Yearly need: 20,000. The part is a lever that lets a pushrod swing a model aircraft's foam control surface by 32° each way.

All heights are from the hinge line, at the lever's mid-plane.
- Pushrod joint: a 2.6 mm pin, 15 mm below the line, with 2.7 mm between its shoulder and clip. The rod runs 4.75 mm to one side and pushes or pulls with up to 28 N when the servo stalls.
- Control surface: its underside rises aft at 4.5° from the line and carries 0.1 mm tape. A slot 2.6 x 4.6 mm passes up through it, centred 11 mm aft.
- Above the surface lies a loose plate 1.4 mm thick with the same slot. Its underside must be held 5.6 mm above the line.

The ground comes within 23 mm below the line in a nose-up landing. Assembly is by hand, without screws; the lever and the loose plate are also glued to the foam.

The lever has to pivot on a pin, grip soft foam and go together without screws. PA6, injection-moulded, gives a tough eye and springy barbs in one shot. It is moulded flat, parted in the middle of the blade.

The blade is 2.4 mm thick, leaving 0.3 mm of float on the pin. Its hole is 2.8 mm in an eye of 3.2 mm radius. The offset rod twists it by 28 x 4.75 = 133 N mm, about 8 MPa just above the eye.

A foot 40 mm wide, 24 mm long (3 to 27 mm aft) and 2.5 mm thick spreads the load on the foam and follows the 4.5 degree slope. A stem split into two 1.3 mm prongs goes up through the slot, and 0.4 mm barbs snap over the plate 7.0 mm above the line. At full throw a push of 28 N splits into 24 N across the lever and 15 N along it, away from the foam. About the foot's rear edge, 27 mm aft and 2.0 mm up, that makes 24 x 17.0 + 15 x 27 = 813 N mm. With 16 mm from stem to foot edge, and no help from the glue, the barbs must hold some 51 N at about 35 MPa, still to be tested.

The foam sets the foot's size. About the middle of a foot of only 14 x 16 mm the same push makes 24 x 15.8 + 15 x 11 = 544 N mm, so even glued all over it would load the foam at its edge with 544 / (14 x 16² / 6) + 15 / (14 x 16) = 1.0 MPa, and bead-moulded foam of about 30 g/l crushes near 0.2 MPa. About the middle of the 40 x 24 mm foot the push makes 24 x 16.1 + 15 x 15 = 611 N mm, which loads the foam with 611 / (40 x 24² / 6) + 15 / (40 x 24) = 0.17 MPa. That is close to the limit, so the grip on the foam is still to be tested too.

Left flat, so wide a foot would twist by some 0.7 mm at its corners, where the foam gives only 0.1 to 0.2 mm, and the load would stay near the blade. So a rib 2.5 mm thick runs under its front edge and another under its rear edge, each 0.5 mm in from the edge, across the full width and 9 mm deep with the foot. A draft of 1 degree would leave the foot's ends 0.35 mm off the foam; half a degree leaves 0.17 mm, which the glue fills.

The rear rib reaches 7 mm below the line with the surface level. Fully down it reaches 20 mm, but the surface is held up or level in a nose-up landing. The larger foot adds some 3.5 g to each of an aircraft's two levers, well aft, so the airframe's designer is asked for 6 g of ballast in the nose.

The model, in CadQuery:

```python
"""Horn. Lies flat as moulded: x up, y aft of the hinge line, z along it. The foot lies on the hinge tape and the elevon's underside."""

import math
import cadquery as cq

FOOT_DRAFT = 0.5  # leaves the foot's ends 0.17 off the foam, for the glue to fill
PIVOT_PLAY = 0.2  # a pin or wire in a moulded hole
HINGE_PITCH = 4.5
TAPE_THICK = 0.1
HORN_THICK, HORN_ARM, HORN_EYE = 2.4, 15, 3.2
HORN_FOOT_FRONT, HORN_FOOT_BACK, HORN_FOOT_WIDTH, HORN_FOOT_THICK = 3, 27, 40, 2.5
RIB_THICK, RIB_DEPTH, RIB_INSET = 2.5, 9, 0.5  # the depth includes the foot; the inset is from its front and rear edges
STEM_Y, STEM_LENGTH, PRONG, BARB, BARB_RAMP = 11, 4.4, 1.3, 0.4, 1.3
KEEPER_SEAT = 5.8
KEEPER_SQUEEZE = 0.2
KEEPER_THICK = 1.4
STOPPER_PIN_D = 2.6


def foot(y, down):
    return (y * math.tan(math.radians(HINGE_PITCH)) - TAPE_THICK - down, y)


def eye(angle):
    a = math.radians(angle)
    return (-HORN_ARM + HORN_EYE * math.cos(a), HORN_EYE * math.sin(a))


catch, half = KEEPER_SEAT - KEEPER_SQUEEZE + KEEPER_THICK, STEM_LENGTH / 2

# blade
horn = (
    cq.Workplane("XY")
    .moveTo(*eye(138))
    .threePointArc(eye(213), eye(288))
    .lineTo(*foot(HORN_FOOT_FRONT + 0.5, 1))
    .lineTo(*foot(HORN_FOOT_BACK - 0.5, 1))
    .close()
    .moveTo(-HORN_ARM, 0)
    .circle((STOPPER_PIN_D + PIVOT_PLAY) / 2)
    .extrude(HORN_THICK / 2, both=True)
)

# two barbed prongs
prong = [(0, half - PRONG), (catch + BARB_RAMP, half - PRONG), (catch + BARB_RAMP, half - 0.2), (catch + 0.2, half + BARB),
         (catch, half + BARB), (catch, half), (0, half)]
for side in (1, -1):
    horn = horn.union(
        cq.Workplane("XY", origin=(0, STEM_Y, 0))
        .polyline([(x, side * y) for x, y in prong])
        .close()
        .extrude(HORN_THICK / 2, both=True)
    )

# foot
horn = horn.union(
    cq.Workplane("XY")
    .polyline([foot(HORN_FOOT_FRONT, 0), foot(HORN_FOOT_BACK, 0), foot(HORN_FOOT_BACK, HORN_FOOT_THICK),
               foot(HORN_FOOT_FRONT, HORN_FOOT_THICK)])
    .close()
    .extrude(HORN_FOOT_WIDTH / 2, both=True, taper=FOOT_DRAFT)
)

for y in (HORN_FOOT_FRONT + RIB_INSET, HORN_FOOT_BACK - RIB_INSET - RIB_THICK):  # ribs, which carry the load out to the foot's corners
    horn = horn.union(
        cq.Workplane("XY")
        .polyline([foot(y, HORN_FOOT_THICK / 2), foot(y + RIB_THICK, HORN_FOOT_THICK / 2), foot(y + RIB_THICK, RIB_DEPTH),
                   foot(y, RIB_DEPTH)])
        .close()
        .extrude(HORN_FOOT_WIDTH / 2, both=True, taper=FOOT_DRAFT)
    )

result = horn
```
